A drone's tail cone is an open trough that needs a removable top. Take the rear bulkhead's outer face as datum, distances aft, heights down from the bulkhead's flat top.

The trough's outer faces are 180 mm apart at the datum and taper evenly to 62 mm at its end, 437 mm aft. It has M3 threads in both sides, 9.8 mm down, at 112.5, 257.5 and 392.5 mm. The cover may rest on the bulkhead up to 12.3 mm ahead of the datum. An arm carrier passes through both sides as far as 76.5 mm aft, its top 4.8 mm down.

The cover carries a satellite antenna (M8 stem) at 49.5 mm and a 12 mm stop switch at 127.5 mm, both on the centreline. A motor controller inside gives off heat. The electronics shelf runs from the bulkhead to 192 mm aft, and rain mustn't fall on it; its plug board has a cover of its own from 26 to 124 mm aft. Sea air; 60 a year.

This is a light lid with no structural load, so 1 mm 5052 sheet is enough: cut by laser, bent and painted.

It follows the trough's taper. Two lips hang 15 mm down outside the trough, so rain runs off over the joint, and they take three M3 screws a side. The lips also stiffen the long thin edges. They start 84.5 mm aft, because nearer the bulkhead they would hit the arm carrier.

The front edge lies on the bulkhead; a few drips can still enter beside the carrier. They fall on the front of the shelf, so the deck alone doesn't keep it dry; the board's own cover keeps them off its plugs and has to stay. That isn't enough: the flight controller behind it, 136 to 180 mm aft, is bare, and as the drone stands nose up, water on the shelf runs aft to it. The cover must grow to the shelf's full outline, with the leads from above brought in under its rear edge.

Warm air leaves through seven slots of 54 x 6 mm, about 22 cm² together. The first slot's edge is at 219.5 mm, 27 mm behind the electronics shelf, so drops that enter fall clear of the boards.

The antenna and switch holes are 8.4 and 12.4 mm. With the screws out, the deck lifts off with both units on it.

The part in FreeCAD (millimetres):

```python
"""Tail deck, drawn in the fuselage's axes: y runs aft, with the bulkhead's outer face at 457.5; z runs up, with the bulkhead's top at 273.8."""

import math
import FreeCAD as App
import Part
from FreeCAD import Vector

CLEAR = {3: 3.4, 4: 4.5, 5: 5.5, 6: 6.6}  # ISO 273 medium clearance holes
BOX_L, BOX_W, BOX_H = 890, 180, 275
SHEET, BEND_R = 1.2, 1.5
BOX_END = BOX_L / 2
INNER_X = BOX_W / 2 - SHEET
TOP_Z = BOX_H - SHEET
BULK_T = 25
BULK_FACE = BOX_END + BULK_T / 2
LID_LIP = 15
TAIL_T = 1
TAIL_END = 895
TAIL_END_HALF_W = 30
TAIL_TAPER = math.degrees(math.atan((INNER_X - TAIL_END_HALF_W) / (TAIL_END - BULK_FACE)))
DECK_SCREW_Y, DECK_SCREW_Z = (570, 715, 850), 264
TAIL_ANTENNA_Y, STOP_Y = 507, 585
VENT_Y = [680 + 14 * k for k in range(7)]
HINGE_OUT = 62
NOTCH_OUT = HINGE_OUT + 33
X = Vector(1, 0, 0)
Z = Vector(0, 0, 1)


def sin(degrees):
    return math.sin(math.radians(degrees))


def cos(degrees):
    return math.cos(math.radians(degrees))


def polar(radius, degrees):
    return Vector(radius * cos(degrees), radius * sin(degrees), 0)


TAIL_KINK = Vector(INNER_X, BULK_FACE + 1, 0)
TAIL_SIDE = TAIL_KINK - X * BEND_R + polar(BEND_R, TAIL_TAPER)


def tail_side(y, z, out=0):
    """The point of the tail's left side at y and z, out from its inner face."""
    along = (y - TAIL_SIDE.y) / cos(TAIL_TAPER)
    return TAIL_SIDE + polar(along, 90 + TAIL_TAPER) + Z * z + polar(out, TAIL_TAPER)


def drill(points, along, d, depth):
    return [Part.makeCylinder(d / 2, depth, p, along) for p in points]


def slot(centre, length, width, depth):
    """A slot along x, length overall, that rises from its centre."""
    r = width / 2
    h = length / 2 - r
    a, b = centre + Vector(-h, -r, 0), centre + Vector(h, -r, 0)
    c, d = centre + Vector(h, r, 0), centre + Vector(-h, r, 0)
    outline = Part.Wire([
        Part.LineSegment(a, b).toShape(),
        Part.Arc(b, centre + X * (h + r), c).toShape(),
        Part.LineSegment(c, d).toShape(),
        Part.Arc(d, centre - X * (h + r), a).toShape(),
    ])
    return Part.Face(outline).extrude(Z * depth)


front_y = BOX_END + NOTCH_OUT + 2
bend_out, bend_z = TAIL_T - BEND_R, TOP_Z - BEND_R
root, front, back = [tail_side(y, TOP_Z, bend_out) for y in (BULK_FACE, front_y, TAIL_END - 1)]

# Flat top
half = [Vector(root.x, BOX_END + 0.2, TOP_Z), root, back]
other = [Vector(-p.x, p.y, p.z) for p in reversed(half)]
deck = Part.Face(Part.makePolygon(half + other + half[:1])).extrude(Z * TAIL_T)


# Bend and lip, as one section swept along the tail's side
def section(out, z):
    return tail_side(front_y, z, out)


def bend(r):
    """The start, middle and end of the bend's arc of radius r."""
    return [section(bend_out + r * sin(a), bend_z + r * cos(a)) for a in (0, 45, 90)]


inner, outer = bend(BEND_R), bend(BEND_R + TAIL_T)
lip_in = section(TAIL_T, TOP_Z - LID_LIP)
lip_out = section(2 * TAIL_T, TOP_Z - LID_LIP)
profile = Part.Wire([
    Part.LineSegment(inner[0], outer[0]).toShape(),
    Part.Arc(*outer).toShape(),
    Part.LineSegment(outer[2], lip_out).toShape(),
    Part.LineSegment(lip_out, lip_in).toShape(),
    Part.LineSegment(lip_in, inner[2]).toShape(),
    Part.Arc(inner[2], inner[1], inner[0]).toShape(),
])
lip = Part.Face(profile).extrude(back - front)
screws = [tail_side(y, DECK_SCREW_Z) for y in DECK_SCREW_Y]
lip = lip.cut(drill(screws, polar(1, TAIL_TAPER), CLEAR[3], 3 * TAIL_T))

part = deck.fuse([lip, lip.mirror(Vector(0, 0, 0), X)]).removeSplitter()

# Vents, antenna and stop
cuts = [slot(Vector(0, y, TOP_Z), 54, 6, TAIL_T) for y in VENT_Y]
cuts += drill([Vector(0, TAIL_ANTENNA_Y, TOP_Z)], Z, 8.4, TAIL_T)
cuts += drill([Vector(0, STOP_Y, TOP_Z)], Z, 12.4, TAIL_T)

result = part.cut(cuts)
Part.show(result)
```
